This part closes the front of an air cylinder and guides and seals its stainless rod, 15.83 mm across. Needed: 1,000 a year.

Axial sizes are from the shoulder that it rests on:
- Outward: a 44.45 mm seat, 5 mm deep. A retaining ring 1.24 mm thick, 40 mm inside, bears against a groove wall 2.6 mm out. Nothing may pass the seat's mouth.
- Inward: a 41.28 mm bore, coned over the first 1.8 mm and undercut from 6.3 to 11.1 mm. Air enters at 8.7 mm through a 1.8 mm hole and must reach the piston freely.
- The piston's 29 mm rubber stop lands 13.5 mm inward.
- Seals: O-rings 15.54 × 2.62 mm (rod) and 37.82 × 1.78 mm (bore), and a style D wiper for a 5/8 in rod.
- Outward load 1,338 N at 10 bar. Dusty surroundings, unoiled air.

Brass runs well against a greased stainless rod, so the head is its own bearing and needs no bush. Spigot, rod bore and seal grooves are turned in one chucking, which keeps rod and cylinder in line.

The rod bore is 15.88 mm, with 0.05 mm of play, and bears over about 8.9 mm inside the rod seal. The wiper sits outermost, in a 28 mm boss that ends flush with the seat's mouth and passes through the ring.

A 1.2 mm flange rests on the shoulder and leaves the ring 0.16 mm of play. The static O-ring's groove lies 2.6 to 5 mm in, between the cone and the undercut, and squeezes the cord by 25%. The rod's O-ring gets 14%, for less friction.

Air enters a gallery 4 mm wide, centred on the feed. From there it passes two milled flats, 38.4 mm apart. Each leaves about 15 mm² against the bore, where the feed hole has 2.5 mm², so they don't throttle it.

CAD program (CadQuery, mm):

```python
"""Rod head. Closes the bore and is the rod's bearing; from the inside out: bearing, rod seal, wiper."""

import cadquery as cq

EDGE = 0.4  # broken edges
LEAD_IN = 0.3  # chamfers where one piece enters another
BORE = 41.28
STROKE = 38.1
ROD_BORE = 15.88
BODY_L = 80
REAR_WALL = 5
SEAT_D = 44.45  # counterbore for the head's flange and the ring
SEAT_DEPTH, SEAT_R = 5, 0.4
PORT_END = 10.7  # each port from its end face
FEED_DROP = 3  # feed holes lie this far behind their ports, where no seal runs
PORT_Z = (PORT_END, BODY_L - PORT_END)
SEAT_Z = BODY_L - SEAT_DEPTH
FEED_Z = [z - FEED_DROP for z in PORT_Z]
ROD_GROOVE_D = 20.35
ROD_GROOVE_W = 3.6
HEAD_GROOVE_D = 38.6
HEAD_GROOVE_W = 2.4
BUMPER_T = 3
PISTON_T = 12.4
FLANGE_D = SEAT_D - 0.1
FLANGE_T = 1.2  # leaves the ring 0.16 of play
FLANGE_EDGE = SEAT_R  # with the flange's play it clears the corner of the seat
SPIGOT_D = BORE - 0.07  # its lands centre the head in the honed bore, on both sides of the feed
HEAD_GROOVE_Z = -5
GALLERY_D, GALLERY_W = 38, 4  # air runs round the head in this groove
AIR_FLATS_AF = 38.4  # and over two flats to the piston
HEAD_BOSS_D = 28  # stands flush with the body's front face
ROD_GROOVE_Z = -4.2
WIPER_GROOVE_D, WIPER_GROOVE_W = 22.15, 3.15  # for a 5/8 in snap-in wiper, style D
THROAT_D, THROAT_L = 19.9, 1.2
HEAD_REACH = SEAT_Z - REAR_WALL - PISTON_T - 2 * BUMPER_T - STROKE
GALLERY_Z = FEED_Z[1] - GALLERY_W / 2 - SEAT_Z
WIPER_Z = SEAT_DEPTH - THROAT_L - WIPER_GROOVE_W


def circles(part, d, z):
    """The round edges of diameter d at height z."""
    return part.edges("%CIRCLE").filter(
        lambda e: abs(e.radius() - d / 2) < 1e-3 and abs(e.Center().z - z) < 1e-3
    ).vals()


head = (
    cq.Workplane("XZ")
    .polyline([
        (ROD_BORE / 2, -HEAD_REACH),
        (SPIGOT_D / 2, -HEAD_REACH),
        (SPIGOT_D / 2, GALLERY_Z),
        (GALLERY_D / 2, GALLERY_Z),
        (GALLERY_D / 2, GALLERY_Z + GALLERY_W),
        (SPIGOT_D / 2, GALLERY_Z + GALLERY_W),
        (SPIGOT_D / 2, HEAD_GROOVE_Z),
        (HEAD_GROOVE_D / 2, HEAD_GROOVE_Z),
        (HEAD_GROOVE_D / 2, HEAD_GROOVE_Z + HEAD_GROOVE_W),
        (SPIGOT_D / 2, HEAD_GROOVE_Z + HEAD_GROOVE_W),
        (SPIGOT_D / 2, 0),
        (FLANGE_D / 2, 0),
        (FLANGE_D / 2, FLANGE_T),
        (HEAD_BOSS_D / 2, FLANGE_T),
        (HEAD_BOSS_D / 2, SEAT_DEPTH),
        (THROAT_D / 2, SEAT_DEPTH),
        (THROAT_D / 2, WIPER_Z + WIPER_GROOVE_W),
        (WIPER_GROOVE_D / 2, WIPER_Z + WIPER_GROOVE_W),
        (WIPER_GROOVE_D / 2, WIPER_Z),
        (ROD_BORE / 2, WIPER_Z),
        (ROD_BORE / 2, ROD_GROOVE_Z + ROD_GROOVE_W),
        (ROD_GROOVE_D / 2, ROD_GROOVE_Z + ROD_GROOVE_W),
        (ROD_GROOVE_D / 2, ROD_GROOVE_Z),
        (ROD_BORE / 2, ROD_GROOVE_Z),
    ])
    .close()
    .revolve(360, (0, 0, 0), (0, 1, 0))
)
head = head.newObject(circles(head, FLANGE_D, 0)).chamfer(FLANGE_EDGE)
head = head.newObject(
    circles(head, ROD_BORE, -HEAD_REACH) + circles(head, HEAD_BOSS_D, SEAT_DEPTH)
).chamfer(EDGE)
head = head.newObject(
    circles(head, SPIGOT_D, -HEAD_REACH) + circles(head, THROAT_D, SEAT_DEPTH)
).chamfer(LEAD_IN)
air_flats = (
    cq.Workplane("XY", origin=(0, 0, GALLERY_Z))
    .polarArray(AIR_FLATS_AF / 2, 0, 360, 2)
    .rect(SPIGOT_D, SPIGOT_D, centered=(False, True))
    .extrude(-HEAD_REACH)
)

result = head.cut(air_flats)
```
